- Gives a walking robot's metal foot its grip on classroom floors.
- The foot's underside is 78 mm wide and 140 mm long. Its long edges curve upward over the last 2 mm and end square, 10 mm short of toe and heel. The flat between them has each corner clipped by 17 mm across and 10 mm along.
- Measured from the foot's middle, an opening runs from 32 mm behind to 12 mm ahead, 52 mm wide. A servo's underside lies 3.5 mm above the foot's lower face there.
- The ground must be met at both toe and heel, and one shape should do for both ends and both feet.
- The robot with its load weighs 18 N and at times stands on one foot.
- Fixed for life at the factory; 4,000 a year.

Grip and a steady stance call for rubber at the two ends of the foot, not in the middle. I cut the pads from 1.5 mm rubber strip with a steel-rule die, a cheap tool for a flat shape, and glue them on.

Each pad is 47 mm long and 77 mm wide, with its corners clipped by 18.5 mm across and 12 mm along. It stays 0.5 mm inside the foot's long edges, so it doesn't show or catch there. With a clip of 10 mm along, like the plate's, the wider pad would stand out by up to 0.7 mm at the clipped corners, where it would show and could catch. The 12 mm keep it inside the plate there. Its outermost 1.5 mm lies under the curved edge and isn't glued.

Two pads leave 46 mm free between them. The pad is symmetrical from side to side, so turned round it fits the heel, and it suits both feet.

The opening isn't central, and the heel pad covers about 9 mm of it. That strip is unsupported. I accept this to keep a single shape, since nearly all the rest of the pad is backed by the plate.

The part in build123d (millimetres):

```python
"""Sole pad."""

from functools import cache
from build123d import *

CORNER_R = 1
FOOT_W = 78
FOOT_L = 140
PAD_CLIP = (19, 12)  # from the foot's full width and length; 2 mm longer than the plate's clip, to stay inside it
PAD_L, PAD_T, PAD_HALF = 47, 1.5, FOOT_W / 2 - 0.5


def outline(points, radius=0, keep=lambda corner: False):
    """A polygon whose corners are rounded, except those that keep() picks."""
    with BuildSketch() as shape:
        Polygon(*points, align=None)
        if radius:
            fillet([v for v in shape.vertices() if not keep(v)], radius)
    face = shape.face()
    return face if face.normal_at().Z > 0 else -face


def both_sides(half):
    """The points of a right half, followed by their mirror images."""
    return half + [(-x, y) for x, y in reversed(half) if x]


def sole(half_width):
    """The pads' outline about the foot's middle: a rectangle with clipped corners."""
    clip_x, clip_y = PAD_CLIP
    return both_sides([(FOOT_W / 2 - clip_x, -FOOT_L / 2), (half_width, clip_y - FOOT_L / 2), (half_width, FOOT_L / 2 - clip_y), (FOOT_W / 2 - clip_x, FOOT_L / 2)])


@cache
def make_sole_pad():
    with BuildPart() as part:
        with BuildSketch():
            add(outline(sole(PAD_HALF), 2 * CORNER_R))
            with Locations((0, FOOT_L / 2 - PAD_L)):
                Rectangle(FOOT_W, FOOT_L, align=(Align.CENTER, Align.MAX), mode=Mode.SUBTRACT)
        extrude(amount=PAD_T)
    return part.part


result = make_sole_pad()
```
